Each leg of a walking robot ends in a bare metal tip, and this part gives it grip on hard floors and platform edges.

- The leg tip is flat, 4 mm thick and rounded to a 4 mm radius over about 169°. It has an M3 thread at the centre of the round.
- A bought step screw holds the part from the outer face: shoulder 4 mm across and 1.3 mm long, head 6.5 mm across.
- One foot carries up to 61 N, and drags sideways when the robot turns.
- With the foot down and the body pitched, the ground can meet the tip up to 70° from its centreline.
- It must be replaceable when worn.
- 32 a year, for dry indoor floors.

Grip and wear on hard floors call for natural rubber. The shape has no undercut, so a simple two-part mould presses it.

A rim 2 mm thick wraps the round of the tip across its full 4 mm thickness. It covers 160°, or 80° to each side, so the leg still stands on rubber when the ground meets it at 70°.

A disc 12 mm across and 1.5 mm thick joins the rim and lies on the outer face of the leg. Its 4 mm hole takes the shoulder of the step screw. The shoulder is 1.3 mm long, so tightening squeezes the rubber by 0.2 mm and then stops on metal. The screw keeps its preload, and the rubber cannot be crushed by a heavy hand. One screw frees a worn foot.

The part in FreeCAD (millimetres):

```python
"""Foot. A rubber shoe: its face lies on the shank, its rim wraps the tip, which points along +X."""

import math

import FreeCAD as App
import Part
from FreeCAD import Vector

LINK_T = 4
TIP_R, FOOT_R, FOOT_FACE, FOOT_WRAP = 4, 6, 1.5, 160
FOOT_SHOULDER = 4


def polar(radius, angle):
    a = math.radians(angle)
    return Vector(radius * math.cos(a), radius * math.sin(a), -LINK_T)


foot = Part.makeCylinder(FOOT_R, LINK_T + FOOT_FACE, Vector(0, 0, -LINK_T))

# Room for the tip, open at the back where the rim ends
half = FOOT_WRAP / 2
outside = FOOT_R + 2
room = Part.Wire([
    Part.Arc(polar(TIP_R, -half), polar(TIP_R, 0), polar(TIP_R, half)).toShape(),
    Part.LineSegment(polar(TIP_R, half), polar(outside, half)).toShape(),
    Part.Arc(polar(outside, half), polar(outside, 180), polar(outside, -half)).toShape(),
    Part.LineSegment(polar(outside, -half), polar(TIP_R, -half)).toShape(),
])
foot = foot.cut(Part.Face(room).extrude(Vector(0, 0, LINK_T)))

hole = Part.makeCylinder(FOOT_SHOULDER / 2, FOOT_FACE + 2, Vector(0, 0, -1))
foot = foot.cut(hole)

result = foot
Part.show(result)
```
